- Job: the body of a guitar capo, behind the neck. It joins two steel arms and guides a clamping screw and a release button.
- Datum: where the screw's axis (front to back) crosses the button's axis (vertical).
- Arms: flat wire 2.8 x 6.35 mm. Their bends end 16.2 mm to each side and 5.6 mm in front; from there a straight root, 11.8 mm long, runs inward and 14 degrees rearward. Each has a 2.5 mm hole 3.5 mm from its end.
- Button: 7.85 mm across, underside 4 mm below the datum, pressed down 0.8 mm to a stop.
- Spring under the button: 3.2 mm across, 3.1 mm long when fitted.
- Screw: 6.35 mm. Its knob, with a 0.6 mm fillet at its root, stops on the housing 5.7 mm behind the datum.
- Load: 53 N along the screw, 200 N when overtightened, shared by arms 26.4 mm off centre.
- Sweaty hands; a visible part.
- 20,000 a year.

Two steel roots have to be held for good, in a shape with crossing bores. Die casting zinc round the arms does both in one shot, and 20,000 a year carries the tool. Zinc runs through each arm's hole and keys it.

Each wing starts 2.4 mm past the bend, so 9.4 mm of root is buried. The wing is 10 mm high and 5.8 mm thick at its end, which leaves 1.5 mm of zinc on the arm's flat faces. The weakest section runs through the bores, where the moment is 26.5 x 26.4 = 700 N mm. The walls in front of and behind the button carry it, about 9 mm² each and 9.7 mm apart: 700 / (9.7 x 9) = 8 MPa, low enough for zinc, which creeps.

The boss is 11.4 mm across, so about 1.6 mm remains round the 8 mm button bore. That bore's floor lies 4.8 mm down and stops the button. A cup beneath holds the 3.6 mm spring pocket. The screw's bore is 6.5 mm, with a 7.6 mm countersunk mouth that clears the knob's fillet.

The mould parts through the screw's axis, with 1 degree of draft.

The model, in CadQuery:

```python
"""Housing."""

from math import hypot, radians, tan
import cadquery as cq

INSIDE = 50  # clear width between the arms, where the neck lies
ARM_T, ARM_H, ARM_EDGE = 2.8, 6.35, 0.4
LEG, BEND_R, SWEEP = 31.2, 12, 14
ROOT = 11.8  # straight end, most of it cast into the wing
KEY_D, KEY_AT = 2.5, 3.5  # the zinc runs through this hole
ARM_X = (INSIDE + ARM_T) / 2
ARM_R = BEND_R + ARM_T / 2
BOSS_Y, BOSS_D, BOSS_UP, BOSS_EDGE = 49.8, 11.4, 6.2, 0.9
CUP_D, CUP_DOWN = 5.5, 7.9  # cup under the boss that holds the spring
WING_H, WING_W, WING_FLARE, WING_EDGE = 10, 5.8, 22, 0.6
WING_SET = 2.4  # from the end of the arm's bend to the wing
MARK_D, MARK_DEEP, MARK_AT = 2.5, 0.1, 7  # ejector marks
DRAFT, BLEND = 1, 0.3
BUTTON_BORE = 8
SCREW_BORE = 6.5
POCKET_D, POCKET_DOWN = 3.6, 7.1
SINK_D = 7.6  # leads the screw in and clears the knob's fillet
BUTTON_DOWN = 4
PRESS = 0.8


def on_root(along, across=0):
    """The place on the right arm's root, so far from the end of its bend: x points outward, y to the rear."""
    bend_centre = cq.Location((ARM_X - ARM_R, LEG - BOSS_Y, 0), (0, 0, 1), -SWEEP)
    return bend_centre * cq.Location((-along, ARM_R + across, 0))


def housing_body():
    """The housing's outside, its origin where the button's and the screw's axes cross."""
    front, rear = [on_root(WING_SET, way * WING_W / 2).toTuple()[0] for way in (-1, 1)]
    lean = tan(radians(DRAFT))
    wing = (
        cq.Workplane("XY")
        .polyline([
            (0, front[1] + front[0] * tan(radians(SWEEP))),
            (front[0], front[1]),
            (rear[0], rear[1]),
            (0, rear[1] + rear[0] * tan(radians(WING_FLARE))),
            (-rear[0], rear[1]),
            (-front[0], front[1]),
        ])
        .close()
        .extrude(WING_H / 2, taper=DRAFT)
        .edges()
        .filter(lambda e: e.Center().z > 1 and abs(e.Center().x) > 1)
        .fillet(WING_EDGE)
    )
    boss = (
        cq.Workplane("XZ")
        .polyline([(0, 0), (BOSS_D / 2, 0), (BOSS_D / 2 - lean * BOSS_UP, BOSS_UP), (0, BOSS_UP)])
        .close()
        .revolve(360, (0, 0), (0, 1))
        .faces(">Z")
        .edges()
        .fillet(BOSS_EDGE)
    )
    # blend the seam between boss and wing
    half = (
        wing.union(boss)
        .edges()
        .filter(lambda e: 0.1 < e.Center().z < WING_H / 2 + 0.1
                and hypot(e.Center().x, e.Center().y) < BOSS_D / 2)
        .fillet(BLEND)
    )
    cup_end = CUP_D / 2 - lean * (CUP_DOWN - BOSS_UP)
    cup = (
        cq.Workplane("XZ")
        .polyline([(0, -BOSS_UP), (CUP_D / 2, -BOSS_UP), (cup_end, -CUP_DOWN), (0, -CUP_DOWN)])
        .close()
        .revolve(360, (0, 0), (0, 1))
    )
    mark_x, mark_y, _ = on_root(WING_SET + MARK_AT).toTuple()[0]
    marks = (
        cq.Workplane("XY", origin=(0, 0, WING_H / 2 - MARK_DEEP))
        .pushPoints([(-mark_x, mark_y), (mark_x, mark_y)])
        .circle(MARK_D / 2)
        .extrude(2 * MARK_DEEP)
    )
    return (
        half.mirror("XY", union=True)
        .union(cup)
        .edges("%CIRCLE")
        .filter(lambda e: e.Center().z < 0.1 - BOSS_UP and e.radius() < CUP_D / 2 + 0.1)
        .fillet(WING_EDGE)
        .cut(marks)
    )


def cast_in_arms():
    """The straight roots of both arms, each with its key hole."""
    key = cq.Workplane("XZ").center(KEY_AT, 0).circle(KEY_D / 2).extrude(ARM_T, both=True)
    root = (
        cq.Workplane("XY")
        .box(ROOT, ARM_T, ARM_H, centered=(False, True, True))
        .edges("|X")
        .fillet(ARM_EDGE)
        .cut(key)
    )
    return cq.Workplane(obj=root.val().moved(on_root(ROOT))).mirror("YZ", union=True)


result = (
    housing_body()
    .cut(cast_in_arms())
    .copyWorkplane(cq.Workplane("XY", origin=(0, 0, BOSS_UP)))
    .cboreHole(POCKET_D, BUTTON_BORE, BOSS_UP + BUTTON_DOWN + PRESS, BOSS_UP + POCKET_DOWN)
    .copyWorkplane(cq.Workplane("ZX", origin=(0, BOSS_D / 2, 0)))
    .cskHole(SCREW_BORE, SINK_D, 90, 2 * BOSS_D)
)
```
